Design the sounding shell of a desk bell, decorated with flowers all round and struck from inside. Measure everything from the flat seat, 12.5 mm across, that it rests on. A 6 mm shank comes up through its centre, and a collar 13 mm across clamps it from above, with its face 3 mm over the seat.

The striker's place is fixed: the flank of its 17 mm brass head arrives 35.5 mm from the axis and 25.4 mm below the seat, leaning 49.5° from vertical, after taps and the odd 200 N slap on the button. Two supporting legs run inside, front and rear, with their outer faces at radius 5 mm 1.5 mm down, 21 mm at 17.5 mm and 35.4 mm at 34.7 mm, where a ring begins. Touch none of them, and leave a gap above the ring for the sound. Indoor use, 5,000 a year; tooling must stay cheap.

Cheap tooling and raised flowers point to sand casting, here in brass CC754S. The shell is 78 mm across and 29 mm high, with a 2.9 mm wall behind the flowers. It ends 8.7 mm above the ring.

Only the crown is held. A recess 15 mm across clears the seat's edge, the hole is 6.2 mm for the 6 mm shank, and the boss has a flat top 13.6 mm across for the collar.

The striker meets a turned 2.5 mm round inside the mouth, not a sharp edge or a cast skin, so the gong's side of the contact is the same on every bell. The rim there is the most stressed place under slaps and needs a life test.

A flower with eight petals and its spray repeat four times. Their relief rises along the mould's draw, so no flank is undercut. Low on the band, where the wall is steep, it flattens to about 40% of its height.

CAD program (FreeCAD, mm):

```python
"""Gong. z = 0 is the desk, 50.5 mm below the seat."""

from math import acos, cos, degrees, hypot, radians, sin

import FreeCAD as App
import Part
from FreeCAD import Vector

DRAFT, EDGE = 2, 0.2
SEAT_Z = 50.5
MOUTH_Z, RIM_R, RIM_TOP = 24.5, 39, (38, 30.5)
BAND_CENTRE, BAND_R, BAND_FROM, BAND_TO = (15.5, 27), 21, 12, 60
CAP_EDGE, CAP_MID = (25.2, 45.7), (18.5, 48.8)
BOSS_FOOT, BOSS_MID, BOSS_TOP = (10.5, 51), (8.9, 52.6), (6.8, 53.5)
MOUTH_R, GONG_WALL, CAP_INSIDE_MID, GONG_HOLE_D = 35.3, 2.9, (17, 46.4), 6.2
RECESS_R, RECESS_Z = 7.5, 49  # spot-faced up to the seat
STRIKE_R = 2.5  # the turned round inside the mouth, which the clapper strikes
REPEATS = 4
FLOWER, EYE_D, EYE_H, PETAL_W, PETAL_H = (32, 9), 4.6, 1.4, 4.2, 0.8
PETAL_TIPS = [(32.5, 17.3), (47.5, 15), (50, 8.5), (48.5, 1.6), (34, 0.6), (22, 0.7), (15, 6.7), (18, 15.2)]
PETAL_SHAPE = [(0.12, 0.3), (0.42, 0.9), (0.72, 0.8), (1, 0.1)]  # shares of length and width
FOLIAGE = {  # one edge, the other edge, ribs, height
    "stem": ([(21, 15.1), (12, 15.9), (1, 15.1), (-11, 12.9)], [(21, 13.7), (12, 14.2), (2, 13.4), (-10, 11.5)], 1, 0.8),
    "shoot": ([(-12, 11.4), (-20, 9.4), (-28, 7.5)], [(-11, 10.2), (-19, 8.1), (-27, 6.3)], 1, 0.55),
    "tendril": ([(35, 15.2), (42, 16.3), (49, 16.7)], [(35, 14.2), (42, 15.2), (49, 15.7)], 1, 0.4),
    "trumpet": ([(-13.5, 14.5), (-21, 15.6), (-29, 15.7), (-40, 17)], [(-16.5, 10.6), (-20, 10), (-23.5, 9.2), (-27.5, 8.4)], 4, 0.65),
    "trumpet lip": ([(-42, 16.8), (-37.5, 14.4), (-34, 11), (-28.5, 8.4)], [(-40, 17.2), (-34, 15), (-31, 11.6), (-26, 9)], 1, 0.7),
    "trumpet cup": ([(-6, 13.6), (-11, 13.4), (-17, 13.7), (-21, 12.7)], [(-6, 12.2), (-11, 11.2), (-16.5, 10.4), (-21, 10.8)], 2, 1),
    "bell": ([(-0.5, 14), (-4, 10.5), (-4.5, 6), (2, 2.4), (11, 0.7)], [(4, 14), (5.5, 11.3), (9.5, 8.5), (11.5, 4.8), (14, 1.6)], 4, 0.6),
    "bell cup": ([(0.5, 15.6), (-2.5, 12), (-1.5, 8.4)], [(4.5, 15.6), (4, 11.8), (1.5, 8.4)], 2, 1.1),
    "broad leaf": ([(-7, 12.3), (-14.5, 9.7), (-20.5, 5.6), (-20.5, 0.8)], [(-4, 11.8), (-8.5, 8.4), (-10.5, 3.3), (-17.5, 0.5)], 3, 0.7),
    "narrow leaf": ([(-20, 9.2), (-26.5, 6.3), (-31, 3.3), (-32, 1.1)], [(-18.5, 8.3), (-22, 5.6), (-25.5, 1.9), (-29.5, 0.6)], 2, 0.7),
    "curled leaf": ([(-24, 8), (-30, 8.1), (-37, 8.2), (-40.5, 5.8)], [(-24, 6.7), (-29.5, 5.5), (-35, 5), (-39, 4.7)], 2, 0.7),
    "blade": ([(-28, 5.9), (-35, 4.4), (-42, 2.4)], [(-28, 4.8), (-33.5, 2.4), (-41.5, 1.4)], 1, 0.5),
}
LEAF_RISE = [(0, -0.3), (0.12, 0.6), (0.3, 0.95), (0.5, 1), (0.7, 0.95), (0.88, 0.6), (1, -0.3)]  # shares of length and height
VEIN, LEAF_EDGE, LEAF_ROOT = 0.5, -0.15, -0.6
FADE = 32  # below this angle of the band the relief flattens, so that it leaves the sand


def band(angle, out=0):
    """(radius, height) on the gong's band."""
    return BAND_CENTRE[0] + (BAND_R + out) * cos(radians(angle)), BAND_CENTRE[1] + (BAND_R + out) * sin(radians(angle))


def on_band(spot):
    """The plane that touches the band at a point of the relief, as its origin and normal."""
    angle = BAND_FROM + degrees(spot.y / BAND_R)
    r, z = band(angle)
    turn, tilt = radians(spot.x), radians(angle)
    origin = Vector(r * sin(turn), -r * cos(turn), z)
    normal = Vector(cos(tilt) * sin(turn), -cos(tilt) * cos(turn), sin(tilt))
    return origin, normal


def raised(point, height):
    """The point of the relief over a point of the plan. It rises along the mould's draw, so that no flank is undercut."""
    angle = degrees(acos((hypot(point.x, point.y) - BAND_CENTRE[0]) / BAND_R))
    return Vector(point.x, point.y, band(angle)[1] + height / sin(radians(max(angle, FADE) if height > 0 else angle)))


def spline(points):
    """A curve through points of the relief, evenly parametrised."""
    curve = Part.BSplineCurve()
    curve.interpolate(Points=[Vector(*p) for p in points], Parameters=[float(k) for k in range(len(points))])
    return curve


def bezier(*poles):
    """A Bezier edge."""
    curve = Part.BezierCurve()
    curve.setPoles(list(poles))
    return curve.toShape()


def turned(start, *steps):
    """A solid turned about z. Each step of its (radius, height) profile is [end] of a line or [middle, end] of an arc."""
    edges, here = [], Vector(start[0], 0, start[1])
    for step in steps:
        points = [Vector(r, 0, z) for r, z in step]
        if len(points) == 2:
            edges.append(Part.Arc(here, *points).toShape())
        else:
            edges.append(Part.makeLine(here, points[0]))
        here = points[-1]
    return Part.Face(Part.Wire(edges)).revolve(Vector(0, 0, 0), Vector(0, 0, 1), 360)


def leaf(one_edge, other_edge, ribs, height):
    """A ribbed leaf, lofted between two edges."""
    edges = [spline(e) for e in (one_edge, other_edge)]
    sections = []
    for along, rise in LEAF_RISE:
        start, end = (on_band(e.value(e.parameterAtDistance(e.length() * along, e.FirstParameter)))[0] for e in edges)
        crest, vein = height * rise, height * (rise - VEIN * max(rise, 0.2))
        heights = [LEAF_EDGE, *[crest, vein] * (ribs - 1), crest, LEAF_EDGE]
        points = [raised(start + (end - start) * (k / (2 * ribs)), h) for k, h in enumerate(heights)]
        root = raised((start + end) * 0.5, LEAF_ROOT)
        section = [
            bezier(p, q * 2 - (p + r) * 0.5, r)
            for p, q, r in zip(points[::2], points[1::2], points[2::2])
        ]
        section += [Part.makeLine(points[-1], root), Part.makeLine(root, points[0])]
        sections.append(Part.Wire(section))
    return Part.makeLoft(sections, True, False, False, 8)


def petal(tip):
    """A grooved petal from the flower's eye to its tip."""
    mm_per_degree = radians(band((BAND_FROM + BAND_TO) / 2)[0])
    run = Vector(*tip) - Vector(*FLOWER)
    square = Vector(-run.y, run.x * mm_per_degree, 0).normalize() * (PETAL_W / 2)
    across = Vector(square.x / mm_per_degree, square.y, 0)
    edges = [[Vector(*FLOWER) + run * t + across * (w * side) for t, w in PETAL_SHAPE] for side in (1, -1)]
    return leaf(*edges, 2, PETAL_H)


def eye():
    """The flower's centre: a ball that runs out downward with draft."""
    (origin, normal), r = on_band(Vector(*FLOWER)), EYE_D / 2
    end, mid = radians(2 * DRAFT), radians(45 + DRAFT)
    foot_r, foot_z = r * (cos(end) + sin(end)), r * (sin(end) - cos(end))
    drop = turned(
        (0, r),
        [(r * cos(mid), r * sin(mid)), (r * cos(end), r * sin(end))],
        [(foot_r, foot_z)],
        [(0, foot_z)],
        [(0, r)],
    )
    drop.translate(origin + normal * (EYE_H - r))
    above = Part.makeCylinder(1.5 * EYE_D, 2 * EYE_D, origin + normal * LEAF_ROOT, normal)
    return drop.common(above)


def mouth_edges(shape, radius):
    """The round edges of a given radius on the mouth's face."""
    return [
        e
        for e in shape.Edges
        if isinstance(e.Curve, Part.Circle)
        and abs(e.Curve.Radius - radius) < 1e-4
        and abs(e.Curve.Center.z - MOUTH_Z) < 1e-4
    ]


spray = eye().multiFuse([petal(tip) for tip in PETAL_TIPS] + [leaf(*row) for row in FOLIAGE.values()])
BAND_MID = (BAND_FROM + BAND_TO) / 2
gong = turned(
    band(BAND_FROM, -GONG_WALL),
    [(MOUTH_R, MOUTH_Z)],
    [(RIM_R, MOUTH_Z)],
    [RIM_TOP],
    [band(BAND_FROM)],
    [band(BAND_MID), band(BAND_TO)],
    [(CAP_EDGE[0], band(BAND_TO)[1])],
    [CAP_EDGE],
    [CAP_MID, BOSS_FOOT],
    [BOSS_MID, BOSS_TOP],
    [(GONG_HOLE_D / 2, BOSS_TOP[1])],
    [(GONG_HOLE_D / 2, SEAT_Z)],
    [(RECESS_R, SEAT_Z)],
    [(RECESS_R, RECESS_Z)],
    [CAP_INSIDE_MID, band(BAND_TO, -GONG_WALL)],
    [band(BAND_MID, -GONG_WALL), band(BAND_FROM, -GONG_WALL)],
)
gong = gong.makeFillet(STRIKE_R, mouth_edges(gong, MOUTH_R))
gong = gong.makeChamfer(EDGE, mouth_edges(gong, RIM_R))
# A star flower and its spray, repeated round the band
gong = gong.multiFuse([spray.rotated(Vector(0, 0, 0), Vector(0, 0, 1), k * 360 / REPEATS) for k in range(REPEATS)])

result = gong
Part.show(result)
```
